This pin joins the lift crank of a warehouse robot to its connecting rod. The crank is 26.5 mm thick, and its hole can be bored to suit. Its back lies flat on a gearbox flange, so nothing may stand out there. The rod's middle plane is 11 mm in front of the crank's face; its bronze bush has a 16 mm bore and is 18 mm long. The rod pushes square to the pin with up to 6.8 kN, and the pin is held at the crank only. It can be fitted at a bench press, but the rod goes on later, on a line with hand tools. One per robot makes 1,000 a year.

The pin stands out from one side only, so bending governs. Where the 16 mm journal begins, the rod's middle is 9.2 mm away: 6,800 × 9.2 = 63 Nm, or about 156 MPa. That calls for 42CrMo4, turned, hardened and ground. A sharp corner between journal and collar can treble that stress to some 470 MPa, and the crank's half turn reverses it at every lift. So a relief groove lies there, 2 mm wide and 0.2 mm deep with a 0.6 mm radius, which also gives the grinding wheel room. That leaves 15.57 mm and 169 MPa, or about 370 MPa at the radius, with a factor of 2.2. The groove runs 0.2 mm into the collar's face too, or the radius would hold a sharp-edged bush 0.1 mm off the collar. The bush keeps 16.2 mm of journal to bear on, at 26 MPa.

The end in the crank is larger, 20.04 mm for a 20 mm hole, and is pressed in over nearly the full 26.5 mm. A 24 mm collar stops it at the crank's front face. An end just as long as the crank is thick, with ±0.1 mm on each, can stand out by 0.2 mm at the back and tilt the crank on the gearbox flange. So this one is 26.2 mm long, and stays at least 0.1 mm below the crank's back. The collar is 1.8 mm thick and also sets the rod's distance.

The journal is 15.97 mm across and 18.4 mm long, which gives the bush 0.4 mm of end play. A 12 mm groove beyond it takes an E-clip, pushed on by hand once the rod is in place.

The model, in CadQuery:

```python
"""Crank pin. z = 0 is at the crank's back, on the gearbox flange; z points toward the rod."""

import cadquery as cq

LEVER_Y = 55
PIN_D = 16
BUSH_L = 18
CLIP_GROOVE = (12, 1.35)
CRANK_Y = -17.5
CRANK_WEB = 26.5
CRANK_PIN_D = 20


def turned(*profile):
    """A solid of revolution about z from points (diameter, z)."""
    return (
        cq.Workplane("XZ")
        .polyline([(d / 2, z) for d, z in profile])
        .close()
        .revolve(360, (0, 0, 0), (0, 1, 0))
    )


RUNNING_D = PIN_D - 0.03
CLIP_END = 4  # from the groove's start to the pin's end


def pin_end(grip):
    """A pin's end with the groove for a DIN 6799 clip."""
    d, width = CLIP_GROOVE
    return [(RUNNING_D, grip), (d, grip), (d, grip + width), (RUNNING_D, grip + width), (RUNNING_D, grip + CLIP_END - 1), (RUNNING_D - 2, grip + CLIP_END), (0, grip + CLIP_END)]


CRANK_COLLAR, CRANK_SEAT = 24, LEVER_Y + CRANK_Y - BUSH_L / 2 - 0.2
CRANK_GRIP, CRANK_PIN_FIT = CRANK_SEAT + BUSH_L + 0.4, CRANK_PIN_D + 0.04

CRANK_SHY = 0.3  # the pressed end stops this short of the crank's back
RELIEF_W, RELIEF_DEPTH, RELIEF_R, RELIEF_MOUTH = 2, 0.2, 0.6, 17  # groove where journal and collar meet, cut into both

d, root_d, root_z = CRANK_PIN_FIT, RUNNING_D - 2 * RELIEF_DEPTH, CRANK_SEAT - RELIEF_DEPTH

pin = turned((0, CRANK_SHY), (d - 1, CRANK_SHY), (d, CRANK_SHY + 0.5), (d, CRANK_WEB), (CRANK_COLLAR, CRANK_WEB), (CRANK_COLLAR, CRANK_SEAT),
             (RELIEF_MOUTH + 2 * RELIEF_DEPTH, CRANK_SEAT), (RELIEF_MOUTH, root_z), (root_d, root_z),
             (root_d, CRANK_SEAT + RELIEF_W - 0.75), (RUNNING_D, CRANK_SEAT + RELIEF_W), *pin_end(CRANK_GRIP))

result = (
    pin.edges("%CIRCLE")
    .filter(lambda e: abs(e.radius() - root_d / 2) < 0.01 and abs(e.Center().z - root_z) < 0.01)
    .fillet(RELIEF_R)
)
```
